- Side plate of a carton clamp's housing. Two of them, 52 mm apart, carry the crank axles and hold the frame together.
- Datum: the clamp's centre line; z from the carton's top.
- Crank axles: 10 mm ends at x ±104, z 97. The cranks reach 13 mm round them.
- Slide channel: top edge at z 90, M6 threads at x ±65, z 79.
- Bar guide blocks: M6 bolts at x ±35, z 163. Tie bolts: M6 at x ±72, z 134.
- A plunger with a 14 mm hexagon seats on the guide block at x 0, z 158, through this plate.
- Load, with 80 kg in the clamp: about 1.9 kN outward and 0.5 kN upward on each axle, shared by the two plates.
- Knocks from cartons; dust.
- 600 a year.

Each axle hole takes about 0.97 kN. On a 10 mm axle end in 4 mm plate that is 24 MPa of bearing pressure, which mild steel bears easily. The outward pulls of the two axles balance through the plate, so it works mostly in tension.

The outline is a stepped tower, 260 mm wide at the bottom and 100 mm at the top. It covers the cranks where they stand above the channel, and leaves out the corners where nothing moves. The lower edge at z 67 overlaps the channel by 23 mm for its screws.

All holes are cut with the outline, so their positions come from one laser run: 10.2 mm for the axles and 6.6 mm for M6. The 18 mm hole at the top clears the plunger's hexagon, 16.2 mm over its corners. The plate is symmetrical, and one part serves both sides. Powder coating follows.

CAD program (build123d, mm):

```python
"""Clamp side, drawn lying flat: y is the height above the carton's top, the brief's z, and the thickness runs along z."""

from functools import cache
from build123d import *

CLEAR = {3: 3.4, 4: 4.5, 5: 5.5, 6: 6.6, 8: 9, 10: 11, 12: 13.5, 16: 18}
SIDE_T = 4
RAIL_SCREW = (65, 79)
CRANK_AT = (104, 97)
AXLE_SPIGOT = 10
TOWER = [(50, 178), (58, 147), (88, 147), (130, 115), (130, 67)]  # half of the housing's outline, from its top
GUIDE_BOLT, TIE_BOLT, PLUNGER_Z = (35, 163), (72, 134), 158
INDEX_PLUNGER_AF = 14
UP = (0, 0, 1)
HIGH = (Align.CENTER, Align.CENTER, Align.MAX)


def facing(point, way):
    """A place on a face whose outward normal is way: holes and screws run against it."""
    return Location(Plane(origin=point, z_dir=way))


def on(points, z, way=UP):
    return [facing((x, y, z), way) for x, y in points]


def outline(corners, plane=Plane.XY):
    """A polygon; a third number rounds that corner."""
    with BuildSketch() as shape:
        Polygon(*[c[:2] for c in corners], align=None)
        for c in corners:
            if len(c) > 2 and c[2]:
                fillet(shape.vertices().sort_by_distance((*c[:2], 0))[0], c[2])
    face = shape.sketch.face()
    return plane * (face if face.normal_at().Z > 0 else -face)


@cache
def bore(d, depth):
    with BuildPart() as hole:
        Cylinder(d / 2, depth, align=HIGH)
    return hole.part


def holes(places, tool):
    """Cuts one hole at each place into the part being built."""
    with Locations(*places):
        add(tool, mode=Mode.SUBTRACT)


RAIL_HOLES = [(k * RAIL_SCREW[0], RAIL_SCREW[1]) for k in (-1, 1)]
GUIDE_BOLTS, TIE_BOLTS, AXLE_HOLES = ([(s * x, z) for s in (-1, 1)] for x, z in (GUIDE_BOLT, TIE_BOLT, CRANK_AT))

with BuildPart() as side:
    extrude(outline([(x, z, 2) for x, z in TOWER] + [(-x, z, 2) for x, z in TOWER[::-1]]), SIDE_T)
    holes(on(RAIL_HOLES + GUIDE_BOLTS + TIE_BOLTS, SIDE_T), bore(CLEAR[6], SIDE_T))
    holes(on([(0, PLUNGER_Z)], SIDE_T), bore(INDEX_PLUNGER_AF + 4, SIDE_T))
    holes(on(AXLE_HOLES, SIDE_T), bore(AXLE_SPIGOT + 0.2, SIDE_T))

result = side.part
```
